One flat slide passes a model turtle's nod on to its shoulders and rear flippers, moving about 4.5 mm fore and aft 17 times a minute. At mid-stroke, measured rearward from the driving pin, it is guided by two fixed 2 mm shoulders, 3 mm long, on the centre line at 18.6 and 37.6 mm; it moves upright 2 mm pins that wander sideways from 5.2 to 11 mm off centre in a row at 8.3 mm, and from 4.1 to 4.7 mm in a row at 46.4 mm. The driving pin, also 2 mm, lies crosswise and reaches to 6 mm left of the centre line from a swinging toe 4 mm wide and 4.4 mm long, and its head, 3 mm across, stands out 0.6 mm on the toe's right side; a push on a flipper can load a shoulder pin with about 19 N, and 300 slides are needed a year, to run dry.

The working contacts are steel pins and shoulders sliding in slots, so the slide is acetal, which needs no oil. All slots go through a 2.8 mm sheet, which leaves 0.2 mm of play under the guide screws' heads and lets one set-up cut the whole piece.

Each slot is 2.05 mm wide, so little motion is lost between the nod and the flippers. Over the pin's width the worst pressure is 19 / (2 × 2.8) = 3.4 MPa, but a pin bears on a slot's flat side along a line. With a pin of 1 mm radius and a contact modulus of 3150 MPa for acetal under steel, the peak there is √(19 / 2.8 × 3150 / (π × 1)) = 82 MPa. Acetal that yields at 65 MPa stands about 1.67 × 65 = 108 MPa in such a contact, so the slot holds.

Slots are longer than their strokes so that no pin knocks on an end. The guide slots are 9 mm long and allow 7 mm of travel. The front cross slots are 11 mm long and the rear ones 4.6 mm.

The toe stands in a 6 by 6 mm window, set 0.4 mm to the right to make room for the pin's head, and its pin lies in a cross slot open above and below, so it can rise and fall as the toe swings. Between the two rows the outline narrows to 8 mm.

CAD program (FreeCAD, mm):

```python
"""Slide."""

import FreeCAD as App
import Part
from FreeCAD import Vector

SLOT_R = 1.1  # corner radius of the toe's window
PIN = 2
RUNNING = 0.05
SHORT_PIN_L = 8
SLIDE_T = 2.8
SLIDE_SCREWS = (0, 19)
SLIDE_MIDDLE = -18.6
SHOULDER_SLOT, HIP_SLOT = (8.2, 8.3), (4.6, 46.4)  # on the slide
SHOULDER_SLOT_L, HIP_SLOT_L, GUIDE_SLOT_L, SLIDE_HALF_W = 11, 4.6, 9, 15.2  # each slot is longer than its stroke, so no pin knocks on an end
SIDES = (1, -1)  # left, right
SLOT_W = PIN + RUNNING
CROSS_SLOTS = [((s * x, y), long, 0) for (x, y), long in ((SHOULDER_SLOT, SHOULDER_SLOT_L), (HIP_SLOT, HIP_SLOT_L)) for s in SIDES] + [((SHORT_PIN_L / 2, 0), SHORT_PIN_L - 0.6, 0)]
GUIDE_SLOTS = [((0, y - SLIDE_MIDDLE), GUIDE_SLOT_L, 90) for y in SLIDE_SCREWS]
SLIDE_OUTLINE = [(0, -5.2), (9, -5.2), (SLIDE_HALF_W, 5.2), (SLIDE_HALF_W, 11.4), (7, 13), (4, 18), (4, 39), (9, 43), (9, 49.5), (0, 49.5)]
WINDOW_X, WINDOW_W, WINDOW_L = -0.4, 6, 6


def round_corners(plate, radius):
    upright = [e for e in plate.Edges if abs(e.CenterOfMass.z - SLIDE_T / 2) < 1e-6]
    return plate.makeFillet(radius, upright)


def slide_blank():
    points = SLIDE_OUTLINE[1:-1] + [(-x, y) for x, y in SLIDE_OUTLINE[-2:0:-1]]
    outline = Part.makePolygon([Vector(x, y, 0) for x, y in points + points[:1]])
    return round_corners(Part.Face(outline).extrude(Vector(0, 0, SLIDE_T)), 2)


def slot(middle, long, angle):
    r = SLOT_W / 2
    h = long / 2 - r
    outline = Part.Wire([
        Part.LineSegment(Vector(-h, -r, 0), Vector(h, -r, 0)).toShape(),
        Part.Arc(Vector(h, -r, 0), Vector(h + r, 0, 0), Vector(h, r, 0)).toShape(),
        Part.LineSegment(Vector(h, r, 0), Vector(-h, r, 0)).toShape(),
        Part.Arc(Vector(-h, r, 0), Vector(-h - r, 0, 0), Vector(-h, -r, 0)).toShape(),
    ])
    cutter = Part.Face(outline).extrude(Vector(0, 0, SLIDE_T))
    cutter.Placement = App.Placement(Vector(*middle, 0), App.Rotation(Vector(0, 0, 1), angle))
    return cutter


window = Part.makeBox(WINDOW_W, WINDOW_L, SLIDE_T, Vector(WINDOW_X - WINDOW_W / 2, -WINDOW_L / 2, 0))
slide = slide_blank().cut(round_corners(window, SLOT_R))
for middle, long, angle in CROSS_SLOTS + GUIDE_SLOTS:
    slide = slide.cut(slot(middle, long, angle))

result = slide.removeSplitter()
Part.show(result)
```
